This plate closes the foot of a robot's vertical arm and carries its tilting wrist. Datum: middle of the arm's front face; y runs to the rear.

The arm is 64 wide and 70 deep, with 6.8 mm channels at x ±21, y 30 and 59. Behind it stands a 76 mm square cylinder at y 111, with M8 threads on a 56.5 mm square. Its rod carries a 25 mm clevis that rises into the plate. Below, two 15.9 mm cheeks, 80 mm apart inside, hold the pivot at y 141 and must be located exactly. An M14x1.5 shock absorber comes up at y 76; a 38 mm square block for another hangs at x 36, y 88. A 20 mm buffer with M6 stud sits at x -51, y -15.

The payload pulls with 366 N at y 271. 400 a year.

Everything meets on one flat plate, so I mill it from 19.05 mm 6061-T6, 121 x 199 mm. The payload bends it behind the arm: 366 N x 0.19 m = 70 N m at the row of holes near y 80. With about 57 mm of metal left there, that is roughly 20 MPa.

Screws go in from whichever side stays free. Those for arm and cylinder are counterbored from below. One of the cylinder's, at x 28, y 83, ends up covered by the absorber block, so the block goes on after it and comes off before it. Those for the cheeks and the absorber block come from above, at x 47 to 48, just outside the cylinder's body.

Each cheek gets one round 6.03 mm dowel hole and one short slot, so the pair fixes position and angle without fighting. The rod's opening is 30 mm, 2.5 mm clear of the clevis all round. The absorber screws straight into the plate, and a small ear at the front left carries the buffer.

The model, in CadQuery:

```python
"""Wrist plate."""

import cadquery as cq

PLATE_MID = 15.875
PLATE = 19.05
CLEAR = {3: 3.4, 4: 4.5, 5: 5.5, 6: 6.6, 8: 9, 10: 11}
COUNTERBORE = {5: (9.5, 5.5), 6: (11, 6.5), 8: (15, 8.5)}
LEAD_IN = 0.5
MAST_PORTS = [(s * 21, y) for y in (30, 59) for s in (-1, 1)]
PIVOT_Y = 141
CYLINDER_OFFSET = -30
WRIST_HALF = 58
WRIST_FRONT = -26
WRIST_BACK = 173
CHEEK_GAP = 80
CHEEK_BOLTS = (-10, 10)
CHEEK_DOWELS = (-23, 23)
WRIST_BUFFER, WRIST_DOWEL, WRIST_DOWEL_SLOT = (-51, -15), 6, 7
SLIP = 0.03
CYLINDER_BOLTS = 56.5
ROD_PASS = 30
STRIKERS = [(0, -65), (28, 65)]
ABSORBER_D = 14
BLOCK_AT = (36, -53)
BLOCK_BOLTS = [(11, -10), (11, 10)]
BLOCK_DOWEL = (-11, 12)


def grid(length, width, x=0, y=0):
    return [(x + i * length / 2, y + j * width / 2) for i in (-1, 1) for j in (-1, 1)]


def on_cheeks(along):
    """Places on the centrelines of both cheeks, which face opposite ways."""
    x = (CHEEK_GAP + PLATE_MID) / 2
    return [(side * x, PIVOT_Y + side * a) for side in (-1, 1) for a in along]


def on_block(points):
    return [(BLOCK_AT[0] + x, PIVOT_Y + BLOCK_AT[1] + y) for x, y in points]


CYLINDER_AT = (0, PIVOT_Y + CYLINDER_OFFSET)
ABSORBER_AT = (STRIKERS[0][0], PIVOT_Y + STRIKERS[0][1])
MAST_FOOT_TAPS = MAST_PORTS
CYLINDER_TAPS = grid(CYLINDER_BOLTS, CYLINDER_BOLTS, *CYLINDER_AT)
CHEEK_TAPS = on_cheeks(CHEEK_BOLTS)
BLOCK_TAPS = on_block(BLOCK_BOLTS)
WRIST_DOWELS = on_cheeks(CHEEK_DOWELS) + on_block([BLOCK_DOWEL])


def make_wrist_plate():
    ear = WRIST_BUFFER[0] - 12
    top = cq.Workplane("XY")
    bottom = cq.Workplane("XY", origin=(0, 0, -PLATE))
    head_d, head_depth = COUNTERBORE[8]

    plate = (
        top.polyline([(ear, WRIST_FRONT), (WRIST_HALF, WRIST_FRONT), (WRIST_HALF, WRIST_BACK), (-WRIST_HALF, WRIST_BACK), (-WRIST_HALF, 20), (ear, 0)])
        .close()
        .extrude(-PLATE)
        .edges("|Z")
        .fillet(8)
    )

    # the rod's bore, with a lead-in
    plate = (
        plate.copyWorkplane(top)
        .pushPoints([CYLINDER_AT])
        .hole(ROD_PASS)
        .faces(">Z")
        .edges("%CIRCLE")
        .edges(cq.selectors.RadiusNthSelector(-1))
        .chamfer(LEAD_IN)
    )

    # mast and cylinder screws have their heads underneath
    plate = (
        plate.copyWorkplane(top)
        .pushPoints(MAST_FOOT_TAPS + CYLINDER_TAPS)
        .hole(CLEAR[8])
        .copyWorkplane(bottom)
        .pushPoints(MAST_FOOT_TAPS + CYLINDER_TAPS)
        .circle(head_d / 2)
        .cutBlind(head_depth)
    )

    # cheek and block screws have their heads on top
    plate = (
        plate.copyWorkplane(top)
        .pushPoints(CHEEK_TAPS + BLOCK_TAPS)
        .cboreHole(CLEAR[8], head_d, head_depth)
    )

    plate = (
        plate.copyWorkplane(top)
        .pushPoints(WRIST_DOWELS[::2])
        .hole(WRIST_DOWEL + SLIP)
        .copyWorkplane(bottom)  # a cheek's second dowel only clocks it
        .pushPoints(WRIST_DOWELS[1::2])
        .slot2D(1 + WRIST_DOWEL + SLIP, WRIST_DOWEL + SLIP, 90)
        .cutBlind(WRIST_DOWEL_SLOT)
    )

    return (
        plate.copyWorkplane(top)
        .pushPoints([ABSORBER_AT])
        .hole(ABSORBER_D)
        .copyWorkplane(top)
        .pushPoints([WRIST_BUFFER])
        .hole(6)
    )


result = make_wrist_plate()
```
